This part takes a piston's stroke and moves two gripper jaws apart or together. Datum: centre of the jaw pocket's floor, z up, jaws along y, part at its lowest; mm.
- Pocket: end walls at y ±16, lid at z 8. Stroke 4.22 upward. The end walls must centre the part.
- Jaw feet: inner faces at x ±3.52. Each has a slot 3.6 wide at 52° to y, reaching x ±6.2. The +x slot rises toward +y, the -x slot toward -y; both pass y 0 at z 1.9.
- Piston below: top face at z -8.06, with a central seat 6.35 in diameter and 2.9 deep. A #5-40 screw enters 4 from below. An O-ring 4.5 x 1 must seal inside the seat.
- A 1/4 in U-cup seals the shaft in between.

Force: 350 N up, 328 N down. Greased sliding; no air may leak past the screw. Quantity: 1,000 a year.

The pocket is 8 mm deep and the stroke takes 4.22 mm. With 0.2 mm clear at each end, the bar can be 3.38 mm high. Its length of 31.96 mm leaves 0.04 mm between the end walls, and that does the centring.

Each side carries a flat sloping rib, 3.57 mm thick. Closing puts 164 / cos 52° = 266 N on a flank of about 5.9 mm², or 45 MPa. That is comfortable for greased, hardened steel, so I use 16MnCr5, milled from square bar, case-hardened with the thread masked, and ground.

The ribs twist the bar, so 7 mm wide pads at its ends bear on the feet. Between them a 6.6 mm waist stores grease and gives the wheel room.

Rod and bar are one piece, which saves a joint in the load path. The 6.33 mm rod ends in a 4.8 mm spigot for the O-ring. Its thread is blind, so the screw opens no leak path.

The part in build123d (millimetres):

```python
"""Wedge. A bar with a sloping rib on each side, one for each jaw, on the piston rod.

Origin: centre of the bar's underside, which is 0.2 above the pocket's floor when the part is at its lowest.
"""

from math import radians, sin, tan
from build123d import *

INCH = 25.4
UNC_5 = (3.18, INCH / 40, 2.55)
TAP_LEAD = 1.5  # pitches of unfinished thread on a bottoming tap
TAP_ROOM = 1.5  # pitches of drilled hole under the tap
JAW_TRAVEL = 3.3  # from 0.50 to 0.76 in over both jaws; the plays take about 0.1 of it, which leaves the 1/4 in stroke
WEDGE_ANGLE = 52  # from the jaws' line of travel; gives the rated grip up to a friction of 0.18
SLOPE = tan(radians(WEDGE_ANGLE))
STROKE = JAW_TRAVEL * SLOPE
BODY_H = 26.2
EDGE = 0.2
LEAD_IN = 0.3  # chamfer wherever one piece enters another
SEAL_ANGLE = 30  # of the lead-ins that a seal passes
POCKET_L = 32
POCKET_DEPTH = 8
FLOOR_Z = BODY_H - POCKET_DEPTH
SEAT_D = 27
GROOVE_D = 28  # for a VH-106 spiral ring
GROOVE_Z = 3 * (GROOVE_D - SEAT_D) / 2  # the ring's edge margin
CLEAR = 0.2  # above and below its travel
END_PLAY = 0.04  # between the end walls
RIB_PLAY = 0.03  # of a rib in its slot
WEDGE_W = 7  # over the pads at its ends
WEDGE_L = POCKET_L - END_PLAY
WEDGE_H = POCKET_DEPTH - STROKE - 2 * CLEAR
WEDGE_Z = FLOOR_Z + CLEAR
WEDGE_CORNER = 1
WAIST_W = 6.6  # between the pads: holds grease, and leaves the wheel room at the ribs
WAIST_L = 18
RIB_OUT = 2.2  # beyond the pads
RIB_L = 6.5  # its tips are cut blunt
SLOT_W = 3.6
RIB_T = SLOT_W - RIB_PLAY
ROOT_R = 0.5  # in the inside corners, for the quench
RING_T = 0.64
PLUG_Z = GROOVE_Z + RING_T
PLUG_H = 2.6
LOWER_STOP_H = 0.8
PISTON_LAND = 0.8
PISTON_GROOVE_W = 1.9
PISTON_SKIRT = 1.5
UPPER_STOP_H = 0.4
PISTON_T = PISTON_LAND + PISTON_GROOVE_W + PISTON_SKIRT
PISTON_H = LOWER_STOP_H + PISTON_T + UPPER_STOP_H
PISTON_Z = PLUG_Z + PLUG_H
ROD_D = 6.33
ROD_SEAT_DEPTH = 2.9
SPIGOT_D = 4.8  # for a 4.5 x 1 O-ring
SPIGOT_L = 1.3
SPIGOT_EDGE = 0.15
ROD_L = WEDGE_Z - PISTON_Z - PISTON_H + ROD_SEAT_DEPTH
ROD_THREAD = 5  # full thread
RELIEF_D = 6  # under the head, for the grinding wheel
RELIEF_W = 0.8


def lead(radial):
    """Length of a seal's lead-in of that radial size."""
    return radial / tan(radians(SEAL_ANGLE))


def blind_hole(d, depth, drill, drill_depth):
    """A tapped or reamed hole down from z = 0, with its flat-bottomed pilot hole."""
    with BuildPart(mode=Mode.PRIVATE) as hole:
        Cylinder(d / 2, depth, align=(Align.CENTER, Align.CENTER, Align.MAX))
        Cylinder(drill / 2, drill_depth, align=(Align.CENTER, Align.CENTER, Align.MAX))
    return hole.part


def tap_depth(thread, full):
    """How deep the tap's tip goes to leave that length of full thread."""
    return full + TAP_LEAD * thread[1]


def drill_depth(thread, full):
    return tap_depth(thread, full) + TAP_ROOM * thread[1]


def tapped_hole(thread, full):
    return blind_hole(thread[0], tap_depth(thread, full), thread[2], drill_depth(thread, full))


def rib_flank(beyond=0, stock=0):
    """A rib's upper flank with its blunt tip as (y, z) from the rib's middle; half a turn gives the lower one."""
    half, top = (RIB_T / 2 + stock) / sin(radians(WEDGE_ANGLE)), WEDGE_H / 2 + beyond
    return [(-RIB_L / 2, -top), (-RIB_L / 2, (half - RIB_L / 2) * SLOPE), (top / SLOPE - half, top)]


thread = tapped_hole(UNC_5, ROD_THREAD)
rod, spigot, relief, shoulder = ROD_D / 2, SPIGOT_D / 2, RELIEF_D / 2, SPIGOT_L - ROD_L
# One rib, and the cutter for the waist beside it
rib_outline = [(way * y, way * z) for way in (1, -1) for y, z in reversed(rib_flank(2 * ROOT_R))]
side = Plane.YZ.offset(WAIST_W / 2)
with BuildPart() as waist:
    with BuildSketch(side), Locations((0, WEDGE_H / 2)):
        Rectangle(WAIST_L, WEDGE_H + 4 * ROOT_R)
        Polygon(*rib_outline, align=None, mode=Mode.SUBTRACT)
    extrude(amount=WEDGE_W)
    fillet(waist.edges().group_by(Axis.X)[0].filter_by(Axis.Y, reverse=True), ROOT_R)
with BuildPart() as wedge:
    with BuildSketch() as plan:
        Rectangle(WEDGE_W, WEDGE_L)
        chamfer(plan.vertices(), WEDGE_CORNER)
    extrude(amount=WEDGE_H)
    chamfer(wedge.edges().group_by(Axis.Z)[0].filter_by(Axis.X), LEAD_IN)
    with BuildSketch():
        Rectangle(WEDGE_W + 2 * RIB_OUT, RIB_L)
    extrude(amount=WEDGE_H)
    with PolarLocations(0, 2):
        add(waist.part, mode=Mode.SUBTRACT)
    for tip in (0, -1):
        edges = wedge.faces().sort_by(Axis.X)[tip].edges()
        chamfer(edges.filter_by(Axis.Y, reverse=True).filter_by(Axis.Z, reverse=True), LEAD_IN)
    # Rod, with a lead-in for each of its two seals
    with BuildSketch(Plane.XZ):
        Polygon((0, 0), (0, -ROD_L), (spigot - SPIGOT_EDGE, -ROD_L), (spigot, lead(SPIGOT_EDGE) - ROD_L), (spigot, shoulder),
                (rod - EDGE, shoulder), (rod, shoulder + lead(EDGE)), (rod, -RELIEF_W), (relief, -RELIEF_W), (relief, 0), align=None)
    revolve(axis=Axis.Z)
    with Locations(Plane.XY.rotated((180, 0, 0)).offset(ROD_L)):
        add(thread, mode=Mode.SUBTRACT)

result = wedge.part
```
